This part closes the lower end of an immersion coolant pump, admits the coolant and takes the pull of the straps that hold the stages together. Heights count from its top seam; angles from one strap.

- Above: a stage housing 108 mm across, with a spigot 105.9 mm across and 5 mm long.
- Straps: three, 22 mm wide, at 0°, 120° and 240°, with inner faces 54 mm from the axis. Each lies on the wall from −2 to −36 mm, where it is welded on, and hooks underneath. Each pulls up with 4,200 N, which the weld carries.
- Inside: the turning shaft ends at −39.5 mm.
- Coolant surface: as low as −2 mm. Coolant enters at the sides and from below.
- Side openings get curved screens 25 mm high, welded inside.
- A removable strainer, 62 mm across and 0.6 mm thick, covers the bottom opening. Two tabs hook over its edge at ±33°, 25 mm from the axis. An M3 screw with a 2.4 mm head sits at 180°, 24 mm out.
- Lowest point allowed: −67 mm.
- 10,000 a year; coolant to 90 °C.

A cup drawn from 1 mm 304 sheet gives the 106 mm bore that centres on the spigot, with 0.05 mm a side, and a surface the straps and screens can be welded to.

- **Depth:** 46 mm. The strainer then lies 3 mm below the shaft's end, and the pump stays well above the −67 mm limit.
- **Corner:** 10 mm radius, so a strap's hook can curve round it instead of bearing on an edge.
- **Windows:** three, 42 × 22 mm, midway between the straps, so the wall that carries each strap stays whole. Their tops are at −12.5 mm, 10.5 mm under the lowest surface. They are milled after drawing, square to the wall.
- **Bottom:** raised 3.5 mm in the middle. Strainer and screw head need 3 mm, so neither touches when the pump is set down.
- **Opening:** 50 mm, round, so the strainer's tabs catch its edge. A small ear reaches inward, with a 4.5 mm hole for a welded M3 nut.

The part in OpenSCAD (millimetres):

```openscad
// Inlet cover.

$fn = 96;

STACK_D = 108;
SHEET = 1;
STACK_R = STACK_D / 2;
INLET_H = 46;
INLET_CORNER = 10;
INLET_HOLE = 50;
DISH_D = 84;
DISH_H = 3.5;
WINDOW_L = 42;
WINDOW_W = 22;
WINDOW_Z = -23.5;
STRAINER_SCREW_X = -24;
STRAINER_EAR_R = 4.5;
WELD_PILOT_D = 4.5;
STRAPS = 3;
ARC_STEP = 6;  // degrees per segment of a bend

// Corners are [r, z] or [r, z, radius].
INLET_LOWER = [
    [0, DISH_H - INLET_H],
    [DISH_D / 2 - 7, DISH_H - INLET_H, 3],
    [DISH_D / 2, -INLET_H, 4],
    [STACK_R, -INLET_H, INLET_CORNER],
    [STACK_R, 0]
];

function reversed(points) = [for (i = [len(points) - 1 : -1 : 0]) points[i]];

// The unit vector from corner i to the next one.
function way(points, i) =
    let (d = [points[i + 1][0] - points[i][0], points[i + 1][1] - points[i][1]])
    d / norm(d);

// The arc that rounds corner p between the directions a and b.
function bend(p, a, b) =
    let (
        turn = atan2(cross(a, b), a * b),
        side = sign(turn),
        centre = [p[0], p[1]] + (b - a) / norm(b - a) * p[2] / cos(turn / 2),
        start = atan2(a[1], a[0]) - 90 * side,
        steps = ceil(abs(turn) / ARC_STEP)
    )
    [for (i = [0 : steps])
        let (angle = start + turn * i / steps)
        centre + p[2] * [cos(angle), sin(angle)]];

// An outline through corners; the first and the last are sharp.
function outline(points) = [
    for (i = [0 : len(points) - 1])
        each len(points[i]) == 3
            ? bend(points[i], way(points, i - 1), way(points, i))
            : [points[i]]
];

// The other face of a pressing of thickness t; both run outward from the axis.
function upper_skin(lower, t) = [
    for (i = [0 : len(lower) - 1])
        let (
            p = lower[i],
            a = way(lower, max(i - 1, 0)),
            b = way(lower, min(i, len(lower) - 2)),
            shift = [-a[1] - b[1], a[0] + b[0]] * t / (1 + a * b),
            radius = len(p) == 3 ? [cross(a, b) > 0 ? p[2] - t : p[2] + t] : []
        )
        concat([p[0] + shift[0], p[1] + shift[1]], radius)
];

// Round, with an ear for the strainer's screw
module inlet_opening() {
    difference() {
        circle(d = INLET_HOLE);
        translate([STRAINER_SCREW_X, 0])
            circle(r = STRAINER_EAR_R);
    }
}

module window() {
    hull()
        for (side = [-1, 1])
            translate([side * (WINDOW_L - WINDOW_W) / 2, 0])
                circle(d = WINDOW_W);
}

module cover() {
    difference() {
        rotate_extrude($fn = 144)
            polygon(outline(concat(INLET_LOWER, reversed(upper_skin(INLET_LOWER, SHEET)))));

        translate([0, 0, -INLET_H])
            linear_extrude(2 * DISH_H)
                inlet_opening();

        translate([STRAINER_SCREW_X, 0, -INLET_H])
            cylinder(d = WELD_PILOT_D, h = INLET_H);

        for (k = [0 : STRAPS - 1])
            rotate([0, 0, 180 + 360 / STRAPS * k])
                rotate([90, 0, 90])
                    linear_extrude(STACK_D)
                        translate([0, WINDOW_Z])
                            window();
    }
}

cover();
```
